- Job: hold the foot of a rubber post down on the flat lid of a robotic mower. The post carries the floating outer shell.
- Post, from its axis and the lid's face: foot 26 mm across and 4.4 mm thick. A stem of 16 mm rises from it with a 2 mm root radius.
- The stem's ball end, 34 mm up, sways up to 8 mm forward and back and about 5 mm sideways; the stem must be free to lean.
- The lid has two blind holes for 2.9 mm thread-forming screws, 20 mm each side of the axis.
- Load: 30 N straight up, when someone lifts the 12 kg mower by its shell and four posts share it.
- Wet grass, dust and summer heat under the shell.
- 40,000 a year.

The rubber has to be gripped without choking the stem. I make a shallow moulded cup with a lip. Its pocket is 4 mm deep for a 4.4 mm foot, so the rubber is squeezed 9 % when the cap lands on the lid, however hard the screws are driven. The pocket is 27 mm wide at its narrow end, which leaves the rubber 0.5 mm all round to bulge.

The lip's opening starts at 21 mm, just outside the stem's root radius, and flares to 22 mm. It still covers 2.5 mm of the foot's edge, and the stem can lean.

Two ears, 10 mm wide and 3 mm thick, reach the screws. They hold down the squeezed rubber as well as the lift. The lip presses on 185 mm² of the foot; with a modulus of about 4 MPa, for rubber of some 60 Shore A, that pushes back with 185 × 0.09 × 4 = 67 N. With the whole 30 N on top, each ear takes at most 49 N at 4.4 mm from the barrel: 49 × 4.4 / 15 mm³ = 14 MPa. Glass-filled nylon carries that easily and holds its shape under the screw heads. Everything draws straight up and down, so the mould needs no slides.

The model, in build123d:

```python
"""Post cap."""

import math
from build123d import *

WALL = 3
DRAFT = 1
RIB_DRAFT = 0.6
SMALL_CLEAR_D = 3.2
SIDES = (-1, 1)
POST_FOOT_D = 26
POST_EAR = 20


def tan(degrees):
    return math.tan(math.radians(degrees))


def both(half):
    """An outline from its points on one side of y = 0."""
    return [(p[0], -p[1], *p[2:]) for p in half] + half[::-1]


def outline(points):
    """A flat face through (x, y) or (x, y, corner radius)."""
    face = Face(Wire.make_polygon([p[:2] for p in points]))
    for p in points:
        if len(p) > 2 and p[2]:
            face = face.fillet_2d(p[2], [face.vertices().sort_by_distance((*p[:2], 0))[0]])
    return face if face.normal_at().Z > 0 else -face


def rounded(x0, x1, half, radius, rear_radius=None):
    return outline(both([(x0, half, radius), (x1, half, rear_radius or radius)]))


def drafted(face, z0, z1, draft=DRAFT, at=(0, 0)):
    """The face at z0, drawn to z1 and narrowing on the way."""
    face = Pos(*at, z0) * face
    return Solid.extrude_taper(face, (0, 0, z1 - z0), draft) if draft else Solid.extrude(face, (0, 0, z1 - z0))


def peg(at, z0, z1, d, draft=RIB_DRAFT):
    """A boss or cored hole that has the diameter d at z1 and widens toward z0."""
    plane = Plane((*at[:2], z0), x_dir=(1, 0, 0), z_dir=(0, 0, z1 - z0))
    return Solid.make_cone(d / 2 + abs(z1 - z0) * tan(draft), d / 2, abs(z1 - z0), plane) if draft else Solid.make_cylinder(d / 2, abs(z1 - z0), plane)


def bore(at, z0, z1, d):
    return peg(at, z0, z1, d, 0)


def turned(points):
    """A profile of (radius, z) or (radius, z, corner radius), revolved about z."""
    return Solid.revolve(Plane.XZ * outline(points), 360, Axis.Z)


ears = [(side * POST_EAR, 0) for side in SIDES]
with BuildPart() as cap:
    add(peg((0, 0), 0, 6.5, POST_FOOT_D + 5, DRAFT))
    add(drafted(rounded(-POST_EAR - 5, POST_EAR + 5, 5, 4.5), 0, WALL))
    add(turned([(0, 0), (POST_FOOT_D / 2 + 0.6, 0), (POST_FOOT_D / 2 + 0.5, 4), (10.5, 4), (11, 6.5), (0, 6.5)]), mode=Mode.SUBTRACT)
    add([bore(at, 0, WALL, SMALL_CLEAR_D) for at in ears], mode=Mode.SUBTRACT)

result = cap.part
```
